One piece must join gear, motor and housing of a robot joint on a common axis. Datum is the gear's mounting face, positive toward the motor. The gear has a Ø82 rim, twelve M3 screws on Ø76, eight of which come through the housing's shoulder and clamp it, and a flexing cup of Ø50.5 bore that reaches to the negative side. The motor's Ø60 stator core lies from +7.5 to +27.5 mm, with 3.5 mm of winding beyond each end. The shaft's 25 × 37 × 7 bearing starts at −3 mm, on a 1.2 mm spring; a 25 × 32 × 4 seal before it holds the grease. The housing has an Ø84 bore, a shoulder at +5.5 mm open to Ø69, and two 4 mm dowels at radius 38.7 mm, 210° apart, each midway between two gear screws. A rear plate closes the motor at +34 mm with three M2.5 screws and, between them, three standoffs with M2.5 studs, all on Ø64. Gear and bearing must align within 0.02 mm. Collisions reach 191 N m; make 1,800 a year.

Alignment decides this part. The gear's recess, its face and the bearing's seat are finished in one chucking, from 6061-T6 bar, so no second clamping comes between them. The seat opens toward the motor, so a hooked bar bores it from the gear's side, through the nose's Ø27 mouth.

The flange is 5.5 mm thick, and the gear screws pass it into the gear. Round the gear's rim stands a collar 5.5 mm long. Between Ø82 and Ø84 it can only be 1 mm thick: it centres, and the screws carry the torque. An O-ring groove in the face keeps the grease in.

A nose of Ø48.5 reaches into the gear's cup with 1 mm of play, as the cup flexes. It holds seal, spring and bearing, and saves that length in the joint. The motor's barrel is Ø68 outside with a 4 mm wall, so it passes the housing's Ø69 opening.

The dowels enter slots that are 0.3 mm longer radially. They stop rotation in a collision, while the Ø83.96 rim alone centres the carrier.

CAD program (CadQuery, mm):

```python
"""Large motor carrier. z = 0 is the joint's centre: the gear's mounting face lies at z = -23, and the motor toward +z."""

import math
import cadquery as cq

SLIP = 0.04
LEAD, EDGE = 0.5, 0.3  # lead-in chamfer, broken edge
PITCH = 0.45  # M2.5
POINT_ANGLE = 118
GROOVE_W, GROOVE_DEPTH = 1.1, 0.6
TORQUE_DOWEL_D = 4
DOWEL_FLOAT = 0.15
SLOT_LEAD = 0.4
FINE_M3 = 3.2
FLEX_PLAY = 1
WAVE_T = 1.2
CARRIER_T = 5.5
NOSE_L = 7.5
GEAR_COLLAR_L = 5.5
GEAR_RELIEF = 0.1
LIP_T = 1
END_TURNS = 3.5
PILOT_L = 1.5

spigot_d = 84
gear_d = 82
flex_d = 50.5
brim_ring = (70, 0.8)  # O-ring: bore, cord
motor_sink = 2.5  # how far the motor lies in the carrier's flange
stator_d, stack = 60, 20
journal_d, bearing_d = 25, 37
shaft_seal_d = 32
dowel_angles = (0, 210)

gear_circle = gear_d / 2 - 3
torque_circle = gear_circle + 0.7
carrier_r, pillar_circle = stator_d / 2 + 4, stator_d / 2 + 2

# levels, from the output to the cap
z_gear = -23
z_nose = z_gear - NOSE_L - motor_sink
z_collar = z_gear - GEAR_COLLAR_L
z_front = z_gear - 0.5 - motor_sink
z_spring = z_front - WAVE_T
z_shoulder = z_gear + CARRIER_T
z_floor = z_shoulder - motor_sink
z_stack = z_floor + 1 + END_TURNS
z_plate = z_stack + stack + END_TURNS + 2 * PILOT_L


def eased(points):
    """An outline of (r, z); a third number chamfers that corner."""
    out = []
    for k, (r, z, *size) in enumerate(points):
        if not size:
            out.append((r, z))
            continue
        for other in (points[k - 1], points[(k + 1) % len(points)]):
            f = size[0] / math.hypot(other[0] - r, other[1] - z)
            out.append((r + (other[0] - r) * f, z + (other[1] - z) * f))
    return out


def turned(points):
    return cq.Workplane("XZ").polyline(eased(points)).close().revolve(360, (0, 0, 0), (0, 1, 0))


# Its nose stays clear of the flexing cup. The front bearing floats in it, on the preload spring.
nose, rim, lip = flex_d / 2 - FLEX_PLAY, (spigot_d - SLIP) / 2, journal_d / 2 + 1
seal, bearing, stator = shaft_seal_d / 2, bearing_d / 2, stator_d / 2

# An O-ring on the flexspline's brim keeps the grease in.
groove_in, groove_out = (sum(brim_ring) - GROOVE_W) / 2, (sum(brim_ring) + GROOVE_W) / 2

part = turned([
    (lip, z_nose, EDGE),
    (nose, z_nose, LEAD),
    # The collar round it (K6 on h5) centres the flexspline's brim and the roller bearing on the motor's axis.
    # The brim bears outside the O-ring only.
    (nose, z_gear + GEAR_RELIEF),
    (groove_in, z_gear + GEAR_RELIEF),
    (groove_in, z_gear + GROOVE_DEPTH),
    (groove_out, z_gear + GROOVE_DEPTH),
    (groove_out, z_gear),
    (gear_d / 2, z_gear),
    (gear_d / 2, z_collar, EDGE),
    (rim, z_collar),
    (rim, z_shoulder, LEAD),
    (carrier_r, z_shoulder),
    (carrier_r, z_plate, EDGE),
    (stator, z_plate, EDGE),
    (stator, z_stack),
    (stator - 0.7, z_stack),
    (stator - 0.7, z_floor),
    (bearing, z_floor, LEAD),
    (bearing, z_spring),
    (seal, z_spring, EDGE),
    (seal, z_nose + LIP_T),
    (lip, z_nose + LIP_T),
])

# gear screws
part = part.cut(
    cq.Workplane("XY", origin=(0, 0, z_shoulder))
    .polarArray(gear_circle, 15, 360, 12)
    .circle(FINE_M3 / 2)
    .extrude(-(CARRIER_T + 0.4))
)

# plate screws
tap_d, tap_depth = 2.5, 7
drill_r, drill_depth = (tap_d - PITCH) / 2, tap_depth + 1.6 * PITCH
point = drill_r / math.tan(math.radians(POINT_ANGLE / 2))
tapped_hole = turned([
    (0, 0.1),
    (tap_d / 2, 0.1),
    (tap_d / 2, -tap_depth),
    (drill_r, -tap_depth),
    (drill_r, -drill_depth),
    (0, -drill_depth - point),
]).val()
part = part.cut(
    cq.Workplane("XY", origin=(0, 0, z_plate))
    .polarArray(pillar_circle, 0, 360, 6)
    .eachpoint(lambda loc: tapped_hole.moved(loc))
)

# A dowel fits it sideways only, so that the housing's seat alone centres the drive.
slot_w = TORQUE_DOWEL_D + SLIP
slot_l = slot_w + 2 * DOWEL_FLOAT
dowel_slot = (
    cq.Workplane("XY")
    .slot2D(slot_l + 2 * SLOT_LEAD, slot_w + 2 * SLOT_LEAD)
    .workplane(offset=-SLOT_LEAD)
    .slot2D(slot_l, slot_w)
    .loft(ruled=True)
    .union(
        cq.Workplane("XY", origin=(0, 0, -SLOT_LEAD))
        .slot2D(slot_l, slot_w)
        .extrude(-CARRIER_T)
    )
    .translate((torque_circle, 0, z_shoulder))
)
for angle in dowel_angles:
    part = part.cut(dowel_slot.rotate((0, 0, 0), (0, 0, 1), angle))

result = part
```
